- 400 a year, one for each welding robot.
- Lines the hollow last joint, so that a live torch cable doesn't rub on steel.
- Datum: the seat of the torch's sensor, at the front; distances run to the rear.
- 0 to 23: insulating ring, bore 44, into which the liner is bonded.
- 23 to 86: steel flange and gear, bore 44, turning with the ring.
- The sensor's body covers the front end and must seat flat.
- Through it pass a 25 mm cable and a 3.5 mm lead, which twist as the joint turns ±220° and enter from the rear at a slant.

Because the liner turns with the steel around it, it can be one plain sleeve, bonded at the front and merely guided behind. Phenolic laminate insulates the live cable from gear and flange, and it turns cleanly from tube.

The outside is 43.9 mm, so it slides through the 44 mm bore with room for a film of epoxy. A 40 mm bore leaves 11.5 mm beside cable and lead together, so they can twist freely, and the wall is still almost 2 mm.

It is 88 mm long. The front end is flush with the sensor's seat, so the sensor sits flat. The rear end stands 2 mm out beyond the gear, and the slanting cable meets laminate before it can reach the steel edge. There the bore opens to 42 mm over the last millimetre, so the edge doesn't cut the jacket.

The model, in CadQuery:

```python
"""Wrist liner, along z: its front end, at the sensor's seat, is z = 133, and its rear end is z = 45."""

import cadquery as cq

J6_BORE = 44
SENSOR_SEAT_X = 133
LINER = [(21.5, 45), (J6_BORE / 2 - 0.05, 45.5), (J6_BORE / 2 - 0.05, SENSOR_SEAT_X), (20, SENSOR_SEAT_X), (20, 46), (21, 45)]

result = cq.Workplane("XZ").polyline(LINER).close().revolve(360, (0, 0), (0, 1))
```
